This is one cheek of the stick, the outer link of a two-link arm. Two of them embrace the boom, whose sides are 400 mm apart outside, and join the stick's box to the elbow. Measure from the elbow axis, along the stick. A pivot boss of 120 mm outside diameter sits on that axis. The box's front bulkhead is 520 mm forward; its roof lies 165 mm above the axis and its floor 110 below, and a cross plate stands 290 to 310 mm forward. A rib 110 mm high meets the outer face about 130 mm forward, from 0 to 110 mm above the axis. The elbow puts up to 130 kN on each cheek, in the plane of its face. Outdoor use; 60 a year.

One flat plate can be both the box's side and the pivot's carrier, so the elbow load never crosses a joint between them. I use 25 mm S355, plasma-cut, with broken edges, welded in and painted.

The plate is 275 mm deep along the box, to meet roof and floor. Taking the whole 130 kN across the stick at the first cross plate, 290 mm away, gives 37.7 kN m and 120 MPa. Over the elbow the plate is about 260 mm deep. Less the boss hole, 140 mm is left, or 37 MPa.

The boss hole is 120.4 mm, a slip fit for welding. Plasma can't hold that 0.2 mm a side through 25 mm of plate, so the hole is cut about 5 mm small and bored to size before the boss goes in; the pivot itself is bored in line afterwards. Behind the elbow the outline runs on into a rounded tail, which ends about 370 mm back, with a 60 mm hole. The outline is symmetrical through its thickness, so one cut shape serves left and right.

CAD program (build123d, mm):

```python
"""Elbow plate."""

from math import atan2, cos, degrees, dist, radians, sin, tan
from build123d import *

WELD_GAP = 0.4  # a hole is this much larger than the boss welded into it
BOSS_D = 120
FORK_T = 25
BOX_FRONT = -520
BOX_LOW = -110
BOX_TOP = 165
ELBOW_OUTLINE = [(BOX_FRONT, BOX_LOW), (-150, BOX_LOW), (110, -130, 100), (385, -55, 20), (325, 10, 60), (140, 105, 200), (-100, BOX_TOP, 100), (BOX_FRONT, BOX_TOP)]
TAIL_HOLE = (190, -20)


def polar(r, angle, centre=(0, 0)):
    return centre[0] + r * cos(radians(angle)), centre[1] + r * sin(radians(angle))


def heading(a, b):
    return degrees(atan2(b[1] - a[1], b[0] - a[0]))


def closed(bends):
    """The face inside a chain of (entry, crown, exit) arcs and plain corners, joined by straight lines."""
    edges = []
    for (entry, crown, leave), (following, _, _) in zip(bends, bends[1:] + bends[:1]):
        if crown:
            edges.append(Edge.make_three_point_arc(entry, crown, leave))
        if dist(leave, following) > 1e-6:
            edges.append(Edge.make_line(leave, following))
    return Face(Wire(edges))


def outline(corners):
    """A plate outline through corners (x, y) or (x, y, radius), anticlockwise."""
    bends = []
    for before, (x, y, *radius), after in zip(corners[-1:] + corners[:-1], corners, corners[1:] + corners[:1]):
        back, on = heading((x, y), before), heading((x, y), after)
        half = ((on - back + 180) % 360 - 180) / 2
        r = radius[0] if radius else 0
        leg, inset = r / abs(tan(radians(half))), r / abs(sin(radians(half))) - r
        bends.append((polar(leg, back, (x, y)), r and polar(inset, back + half, (x, y)), polar(leg, on, (x, y))))
    return closed(bends)


def drill(points, d, z, depth=None, up=False):
    """Holes along z from the face at z, downward unless up; through if no depth is given."""
    with Locations(*[Pos(x, y, z) * Rot(180 * up, 0, 0) for x, y in points]):
        Cylinder(d / 2, depth or 1000, align=(Align.CENTER, Align.CENTER, Align.MAX), mode=Mode.SUBTRACT)


with BuildPart() as plate:
    extrude(outline(ELBOW_OUTLINE), FORK_T)
    drill([(0, 0)], BOSS_D + WELD_GAP, FORK_T)
    drill([TAIL_HOLE], 60, FORK_T)

result = plate.part
```
